A camera head tilts between two side plates. The one we need here is the free side, without a motor: it hangs on a bearing and holds up one end of the camera bridge.

Datum is the tilt axis and the plate's inner face. A 15 mm journal, 7 mm long, enters from the inner face and runs in a 15 × 28 × 7 mm bearing. The bridge rests 28 mm above the axis on two M4 screws, 24 mm ahead of the axis and 18 mm behind it, in line 5 mm from the inner face. A cable box covers the outer face; its two M3 screws stand 19 mm ahead and behind, at axis height.

The tilting parts weigh under 2 kg together. It lives outdoors. 60 a year.

With under 20 N to carry, the screws and the bearing decide the size, not strength. I mill the plate from 6061-T6 and anodise it: 60 × 56 × 10 mm with 4 mm corner radii.

The thickness is the bearing's 7 mm plus a 3 mm shoulder, which stops the outer ring. Behind the seat the bore narrows to 23 mm, so it touches only that ring. A small chamfer at the mouth leads the bearing in.

The same 10 mm lets the top edge take the bridge's M4 threads with 3 mm of metal on each side. They are 7.5 mm deep and end well clear of the bearing seat.

The cable box's M3 holes are tapped through the plate, 3.5 mm outside the seat. The plate reaches 28 mm above and below the axis, so its top edge is the bridge's rest.

CAD program (OpenSCAD, mm):

```openscad
// Bearing cheek.

$fn = 96;

PITCH = 0.7;  // M4
LEAD_IN = 0.5;  // chamfer at bores, spigots and shaft ends
BEARING_6902 = [15, 28, 7];  // bore, outside, width
CHEEK_T = 10;
CHEEK_H = 28;
CHEEK_SCREWS = [-24, 18];
HEAD_BOX_SCREWS = [[-19, 0], [19, 0]];
EPS = 0.01;  // overlap of cutters past the faces they open


module outline(size, radius) {
    offset(r = radius) offset(delta = -radius) square(size, center = true);
}


// A round hole of [diameter, depth] points, sunk along -z.
module cut(steps) {
    last = steps[len(steps) - 1];
    rotate_extrude()
        polygon([
            [0, EPS],
            [steps[0][0] / 2, EPS],
            for (s = steps) [s[0] / 2, -s[1]],
            if (last[0] > 0) [0, -last[1]]
        ]);
}


// A tapped hole with the tap drill's run-on and point.
module blind_thread(size, depth) {
    core = size - PITCH;
    floor_z = depth + 2 * PITCH;
    cut([[size, 0], [size, depth], [core, depth], [core, floor_z], [0, floor_z + 0.3 * core]]);
}


// z = 0 is its inner face; the rear is along x, by the sign given.
module cheek(width, rear) {
    outside = BEARING_6902[1];
    wide = BEARING_6902[2];
    difference() {
        linear_extrude(CHEEK_T) outline([width, 2 * CHEEK_H], 4);
        rotate([180, 0, 0])
            cut([[outside + 2 * LEAD_IN, 0], [outside, LEAD_IN], [outside, wide], [23, wide], [23, CHEEK_T + EPS]]);
        for (y = CHEEK_SCREWS)
            translate([rear * y, CHEEK_H, CHEEK_T / 2])
                rotate([-90, 0, 0])
                    blind_thread(4, 7.5);
    }
}


difference() {
    cheek(60, -1);
    for (p = HEAD_BOX_SCREWS)
        translate([p[0], p[1], -EPS])
            cylinder(d = 3, h = CHEEK_T + 2 * EPS);
}
```
